We need a carrying handle for the flat roof of a 25 kg fan box, one at each end, 3,000 a year. Two people lift the box, often in gloves, and one hand may pull straight up with 300 N.

The roof offers two M6 threads 113 mm apart. Their nuts have flat heads, 13 mm across, that stand 1.5 mm proud of the sheet. The handle must sit flat on the roof despite them. Leave free room for a hand of 80 x 28 mm between roof and grip, with no sharp edge where the fingers bear. Screw heads should not catch sleeves or cables. It lives in indoor air at 5 to 40 °C.

At 3,000 a year a simple mould pays, so I shape the handle for one that opens straight up and down. The finger space is open toward the roof: 94 mm long and 31 mm high, formed by the lower half without side slides.

The material is nylon with 30% glass. The grip is cored from below to a channel with walls of 3.5 mm, which avoids sink marks, and the walls' lower edges are round for the fingers. Taken as a beam on its screws with 300 N in the middle, it bears 300 x 113 / 4 = 8.5 Nm, or roughly 60 MPa. That is a harsh case, since a hand spreads the load.

Each foot has a well from above that sinks the M6 head and washer onto a floor 4.5 mm above the roof. Underneath, a recess of 13.5 x 1.5 mm swallows the nut's head. The tall faces along the pull have at least 1° of draft.

The part in FreeCAD (millimetres):

```python
"""Handle."""

from math import radians, tan

import FreeCAD as App
import Part
from FreeCAD import Vector

M6_HOLE = 6.6
HANDLE_L = 132
HANDLE_W = 24
HANDLE_H = 41
HANDLE_KNEE, HANDLE_TOP_L, HANDLE_EDGE, GRIP_L, GRIP_H, GRIP_ROUND = 17, 106, 2, 94, 31, 1.1
HANDLE_WALL, HANDLE_FLOOR, HANDLE_PITCH, HANDLE_WELL, DRAFT = 3.5, 4.5, 113, (13, 16), 1
HANDLE_RECESS_D = 13.5
HANDLE_RECESS_H = 1.5


def side_prism(points, radius):
    """Extrude an XZ outline both ways along Y and round its corners above the base."""
    outline = [Vector(px, -HANDLE_W, pz) for px, pz in points]
    prism = Part.Face(Part.makePolygon(outline + outline[:1])).extrude(Vector(0, 2 * HANDLE_W, 0))
    corners = [e for e in prism.Edges if e.CenterOfMass.z > 1 and abs(e.CenterOfMass.y) < 1]
    return prism.makeFillet(radius, corners)


def grip_opening():
    height = GRIP_H + GRIP_ROUND
    low = GRIP_L / 2
    high = low - height * tan(radians(DRAFT))
    return side_prism([(-low, 0), (low, 0), (high, height), (-high, height)], 5)


def rounded_rectangle(length, width, radius, z):
    cx, cy = length / 2 - radius, width / 2 - radius
    centres = [(cx, cy), (-cx, cy), (-cx, -cy), (cx, -cy)]
    arcs = [
        Part.makeCircle(radius, Vector(px, py, z), Vector(0, 0, 1), 90 * i, 90 * i + 90)
        for i, (px, py) in enumerate(centres)
    ]
    edges = []
    for i, arc in enumerate(arcs):
        following = arcs[(i + 1) % 4]
        edges += [arc, Part.makeLine(arc.Vertexes[-1].Point, following.Vertexes[0].Point)]
    return Part.Wire(edges)


def drafted_block(length, width, radius, z, height, draft):
    """Rounded block that narrows upwards for a positive draft."""
    inset = height * tan(radians(draft))
    bottom = rounded_rectangle(length, width, radius, z)
    top = rounded_rectangle(length - 2 * inset, width - 2 * inset, radius - inset, z + height)
    return Part.makeLoft([bottom, top], True, True)


x = HANDLE_L / 2
handle = side_prism(
    [
        (-x, 0),
        (x, 0),
        (x - 0.5, HANDLE_KNEE),
        (HANDLE_TOP_L / 2, HANDLE_H),
        (-HANDLE_TOP_L / 2, HANDLE_H),
        (-x + 0.5, HANDLE_KNEE),
    ],
    7,
)
low = HANDLE_W / 2
high = low - 2 * HANDLE_H * tan(radians(DRAFT))
section = Part.makePolygon([
    Vector(-HANDLE_L, -low, 0),
    Vector(-HANDLE_L, low, 0),
    Vector(-HANDLE_L, high, 2 * HANDLE_H),
    Vector(-HANDLE_L, -high, 2 * HANDLE_H),
    Vector(-HANDLE_L, -low, 0),
])
handle = handle.common(Part.Face(section).extrude(Vector(2 * HANDLE_L, 0, 0)))
rim = [e for e in handle.Edges if e.CenterOfMass.z > 1 and abs(e.CenterOfMass.y) > 1]
handle = handle.makeFillet(HANDLE_EDGE, rim)

# the walls are round where the fingers bear
opening = grip_opening()
round_y = (HANDLE_W - HANDLE_WALL - 2 * GRIP_H * tan(radians(DRAFT))) / 2
for y in (-round_y, round_y):
    opening = opening.cut(
        Part.makeCylinder(
            HANDLE_EDGE, 2 * HANDLE_L, Vector(-HANDLE_L, y, GRIP_H + HANDLE_EDGE), Vector(1, 0, 0)
        )
    )
handle = handle.cut(opening)

# the grip is cored from below
handle = handle.cut(
    drafted_block(GRIP_L - 1, HANDLE_W - 2 * HANDLE_WALL, 2, 0, HANDLE_H - HANDLE_WALL, DRAFT)
)

# wells for the screws
well = drafted_block(*HANDLE_WELL, 3, HANDLE_FLOOR, HANDLE_H, -DRAFT)
for screw_x in (-HANDLE_PITCH / 2, HANDLE_PITCH / 2):
    handle = handle.cut(well.translated(Vector(screw_x, 0, 0)))
    handle = handle.cut(Part.makeCylinder(M6_HOLE / 2, HANDLE_H + 2, Vector(screw_x, 0, -1)))
    handle = handle.cut(Part.makeCylinder(HANDLE_RECESS_D / 2, HANDLE_RECESS_H, Vector(screw_x, 0, 0)))

result = handle.removeSplitter()
Part.show(result)
```
